This part joins a robot's roll reducer to its forearm and turns ±165° with it. Peak torque is 400 N m.

Lengths run forward from the reducer's output face, which is 104 mm across, with a 74 mm recess, 3 deep, in its middle and eight M8 threads on an 85 circle. The forearm's rear face is at 94, with a 100.05 bore 3 deep and eight matching 9 mm holes; its wall ends at 112. Cables up to 6.5 mm thick wind round the part and need a bend radius of 49.

Hoses pass through the centre. A steel sleeve of 62.07 mm is pressed in from the rear, from −2 to 26, and a 60 mm tube enters from the front as far as 27 and must be locked. A fixed stop plate, between −2 and 13, ends the travel by meeting something on this part at radius 53 to 62. A 4 mm gauge pin at 5.5, whose 90° point drops into a 3 mm hole, finds the zero position, 180° from the stop contact. 400 a year.

Torque, cable winding and hose passage all ask for a thick round tube, so I turn it from 6061-T6 tube. The outside is 100 mm, which pilots in the forearm and gives the cables a 50 mm radius. At the reducer it widens to 104, with a 73.95 spigot.

Eight 9 mm holes run its full length, so one set of long M8 screws clamps forearm, hub and reducer together. At 18 kN each, friction holds 8 × 18 × 0.15 × 42.5 = 918 N m, over twice the peak.

For the stop I bore an 11.98 mm radial hole, 15 deep, at 10 from the face, midway between two screw holes. A pressed 12 mm dowel stands out of it and takes 400/0.057 = 7 kN. A 3 mm hole opposite receives the gauge pin.

The bore steps from 62 for the pressed sleeve to 60.2 for the tube, which an M6 set screw locks at 80.

CAD program (CadQuery, mm):

```python
"""A4 hub; A4 is the roll axis.

z runs forward along it. The reducer's output face, from which the brief counts, lies at z = 134.
"""

import math
import cadquery as cq

MASTERED = {"A4": 0}  # where each gauge pin drops into its hole
TIGHT = 0.03  # interference of a press fit
PLAY = 0.05  # clearance of a spigot
LEAD = 1
LEAD_SLOPE = math.tan(math.radians(30))
DOWEL_FIT = 0.01  # m6
A4_FACE = 134
A4_OUTPUT = 104
GAUGE_PIN = 3  # hole for the gauge pin's point

ROOT = 228
LOOP_CORE = 100
HUB_SET_SCREW_AT = 214
HOSE_TUBE = 60
HOSE_TUBE_ENDS = (161, 456)
HOSE_TUBE_SEAT = 60.2
SLEEVE_SEAT, SLEEVE_END = 62, HOSE_TUBE_ENDS[0] - 1  # bore for the pressed steel sleeve, and where it ends
A4_STOP_TURN, A4_STOP_PIN, A4_PIN_FLOOR, A4_STOP_X = 135, 12, 37, (A4_FACE - 2, A4_FACE + 13)

# (diameter, z)
A4_HUB = [
    (SLEEVE_SEAT + 1, A4_FACE - 2.5),
    (73, A4_FACE - 2.5),
    (74 - PLAY, A4_FACE - 2),
    (74 - PLAY, A4_FACE),
    (A4_OUTPUT - 1, A4_FACE),
    (A4_OUTPUT, A4_FACE + 0.5),
    (A4_OUTPUT, 151),
    (LOOP_CORE, 153),
    (LOOP_CORE, ROOT + 2),
    (LOOP_CORE - 2, ROOT + 3),
    (HOSE_TUBE_SEAT + 2, ROOT + 3),
    (HOSE_TUBE_SEAT, ROOT + 2),
    (HOSE_TUBE_SEAT, SLEEVE_END),
    (SLEEVE_SEAT, SLEEVE_END),
    (SLEEVE_SEAT, A4_FACE - 2),
]

hub = (
    cq.Workplane("XZ")
    .polyline([(d / 2, z) for d, z in A4_HUB])
    .close()
    .revolve(360, (0, 0), (0, 1))
)

# screws
screws = (
    cq.Workplane("XY", origin=(0, 0, A4_FACE))
    .polarArray(85 / 2, 22.5, 360, 8)
    .circle(9 / 2)
    .extrude(ROOT + 3 - A4_FACE)
)

# stop pin bore, with its 30 degree lead-in carried 1 past the rim
pin_r = (A4_STOP_PIN - TIGHT + DOWEL_FIT) / 2
rim = A4_OUTPUT / 2
stop_pin_bore = (
    cq.Workplane("XY", origin=(0, 0, A4_FACE + 10))
    .polyline([
        (A4_PIN_FLOOR, 0),
        (rim + 1, 0),
        (rim + 1, pin_r + (LEAD + 1) * LEAD_SLOPE),
        (rim - LEAD, pin_r),
        (A4_PIN_FLOOR, pin_r),
    ])
    .close()
    .revolve(360, (0, 0), (1, 0))
    .rotate((0, 0, 0), (0, 0, 1), A4_STOP_TURN + 180)
)

# set screw, tapped M6 through the wall
set_screw = (
    cq.Workplane("XZ", origin=(0, LOOP_CORE / 2 + 1, HUB_SET_SCREW_AT))
    .circle(6 / 2)
    .extrude(LOOP_CORE / 2 + 1 - (HOSE_TUBE / 2 - 3))
)

# mastering reference: the hole that a gauge pin drops into, 4 deep
mastering_reference = (
    cq.Workplane("YZ", origin=(rim - 4, 0, sum(A4_STOP_X) / 2))
    .circle(GAUGE_PIN / 2)
    .extrude(4 + 1)
    .rotate((0, 0, 0), (0, 0, 1), A4_STOP_TURN - MASTERED["A4"])
)

result = hub.cut(screws).cut(stop_pin_bore).cut(set_screw).cut(mastering_reference)
```
